Each lift rotor of our drone is a carbon propeller with a flat hub, 36 mm across and 10 mm thick, standing on a motor. The motor has four M3 threads on a 23 mm circle and a 10 mm pilot that rises 12 mm from its face, through the hub.

Please design what goes between the screw heads and the hub. The heads are 5.5 mm across, and each screw is tightened to 1 kN. The rotor pulls upward, away from the motor, with up to 121 N, and takes 4.2 N m. The laminate should see no more than about 20 MPa on its face. Nothing may stand out beyond the hub into the airflow. Rain is normal. There are four on an aircraft, so 600 a year.

The screws' 4 kN on bare heads would press on 59 mm² of laminate, or 68 MPa. One plate under all four heads has nearly 790 mm², which would make 5 MPa on average, but 2 mm of metal doesn't spread the force that far. It widens at about 30° to the screw's axis, from 5.5 mm across at each head to 7.8 mm at the laminate. Less the holes, that is 155 mm² for the four and about 26 MPa, over the 20 MPa allowed. So the plate as drawn is too thin, and must become 3 mm thick. The force then reaches 9.0 mm across, or 216 mm² for the four, which makes 18.5 MPa. The screws must grow with it, from 16 mm to 18 mm, and then hold in 5 mm of the motor's thread. The rotor's 121 N is small beside the clamping force.

A flat disc is enough, so it is cut by laser from 6061-T6 sheet, 3 mm thick instead of the 2 mm drawn, tumbled to take off the burrs that would mark the carbon, and anodised.

It is 34 mm across and so stays 1 mm inside the hub's edge. The 2 mm drawn fills what is left of the pilot above the hub, and the top comes out flush. At 3 mm the pilot ends 1 mm below the top, and still centres the disc. The centre hole is 10.3 mm, and the four screw holes are 3.4 mm on the 23 mm circle. That leaves 3.8 mm of metal between a hole and the rim.

The model, in CadQuery:

```python
"""Rotor clamp."""

import cadquery as cq

CLEAR = {2.2: 2.5, 2.5: 2.9, 2.9: 3.2, 3: 3.4, 4: 4.5, 5: 5.5, 6: 6.6}  # clearance holes by thread
PILOT_D = 10
ROTOR_HUB = (36, 10)
ROTOR_CIRCLE = 23


CLAMP_T = 2


def make_rotor_clamp():
    return (
        cq.Workplane("XY")
        .circle(ROTOR_HUB[0] / 2 - 1)
        .circle((PILOT_D + 0.3) / 2)
        .polarArray(ROTOR_CIRCLE / 2, 45, 360, 4)
        .circle(CLEAR[3] / 2)
        .extrude(CLAMP_T)
    )


result = make_rotor_clamp()
```
